- A hand for gestures and for carrying 50 g; it has no drive and need not grasp.
- Datum: the elbow axis, x along the forearm, y toward the body, z forward.
- Mounting: a flat bracket face at x 26, 20 mm wide in y, with four M2 screws on a 12 mm square about the forearm's centreline. A tapped plate, 18 mm in y by 22 mm in z, clamps from the other side.
- The hip passes on the body side: nothing beyond y 12.
- Worst load: someone pushes the fingertips sideways until the elbow servo stalls, 11 N at x 86.
- Students handle it, so no sharp tips.
- 500 a year.

A paddle that reads as a hand can be one folded blank, so I use 1.5 mm 5052-H32 and no joints. The wrist flat takes the four screws in 2.3 mm clearance holes. From its outer edge the palm folds to run along the forearm, 25 mm wide, at y −12, which keeps the bulk away from the hip.

At x 69 the fingers bend 22° toward the body and end in a broad round, about 87 mm from the elbow. A tapered thumb folds off the palm's front edge and its rounded tip stops at y 6.6, inside the limit. Palm, fingers and thumb make an open cradle for a light object.

The sideways push bends the sheet hardest at the wrist: 11 N × 60 mm / 9.4 mm³ = 70 MPa, against 193 MPa yield. An overload therefore stalls the servo before it bends the hand.

The model, in CadQuery:

```python
"""Right hand. A paddle with a thumb, on the web of the elbow fork; y points toward the body."""

from math import cos, radians, sin
import cadquery as cq

SHEET, BEND_R = 1.5, 1.5
BEND = SHEET + BEND_R
M2_CLEAR = 2.3
FORK_W = 20.0
LONG_FORK = 26.0
WEB_PITCH = 12.0  # square of the four M2 screws at the wrist
HAND_W, HAND_BACK, PALM_TO = 25.0, 12.0, 69.0
FINGER_L, FINGER_ANGLE = 18.0, 22.0
THUMB_FROM, THUMB_TO, THUMB_TIP, THUMB_H = 35.0, 67.0, 62.0, 17.5

half, root, heel = HAND_W / 2, LONG_FORK + BEND, BEND - HAND_BACK
thumb_middle = (THUMB_TO + THUMB_FROM) / 2
knuckle = radians(FINGER_ANGLE)

# wrist, palm and fingers: one bent strip
hand = (
    cq.Workplane("XY")
    .moveTo(LONG_FORK, FORK_W / 2)
    .lineTo(LONG_FORK, heel)
    .tangentArcPoint((root, -HAND_BACK), relative=False)
    .lineTo(PALM_TO, -HAND_BACK)
    .tangentArcPoint((PALM_TO + BEND * sin(knuckle), heel - BEND * cos(knuckle)), relative=False)
    .polarLine(FINGER_L, FINGER_ANGLE)
    .polarLine(SHEET, FINGER_ANGLE + 90)
    .polarLine(FINGER_L, FINGER_ANGLE + 180)
    .tangentArcPoint((PALM_TO, heel - BEND_R), relative=False)
    .lineTo(root, heel - BEND_R)
    .tangentArcPoint((LONG_FORK + SHEET, heel), relative=False)
    .lineTo(LONG_FORK + SHEET, FORK_W / 2)
    .close()
    .extrude(half, both=True)
)
hand = hand.faces(">Y").edges("|X").fillet(3)
hand = hand.faces(">X").edges("#Z").fillet(9)

# thumb
thumb_bend = (
    cq.Workplane("XY", origin=(thumb_middle, heel, half))
    .center(0, -BEND_R - SHEET / 2)
    .rect(THUMB_TO - THUMB_FROM, SHEET)
    .revolve(90, (0, BEND_R + SHEET / 2, 0), (-1, BEND_R + SHEET / 2, 0))
)
thumb_z = half + BEND_R
thumb = (
    cq.Workplane("XY", origin=(0, heel, thumb_z))
    .polyline([(THUMB_FROM, 0), (THUMB_TO, 0), (THUMB_TO, 3), (THUMB_TIP, THUMB_H), (THUMB_FROM, 2)])
    .close()
    .extrude(SHEET)
)
for x, y, radius in [(THUMB_FROM, 2, 1.5), (THUMB_TIP, THUMB_H, 4), (THUMB_TO, 3, 3)]:
    corner = cq.selectors.NearestToPointSelector((x, heel + y, thumb_z + SHEET / 2))
    thumb = thumb.edges("|Z").edges(corner).fillet(radius)

screws = (
    cq.Workplane("YZ", origin=(LONG_FORK, 0, 0))
    .rarray(WEB_PITCH, WEB_PITCH, 2, 2)
    .circle(M2_CLEAR / 2)
    .extrude(SHEET)
)

result = hand.union(thumb_bend).union(thumb).cut(screws)
```
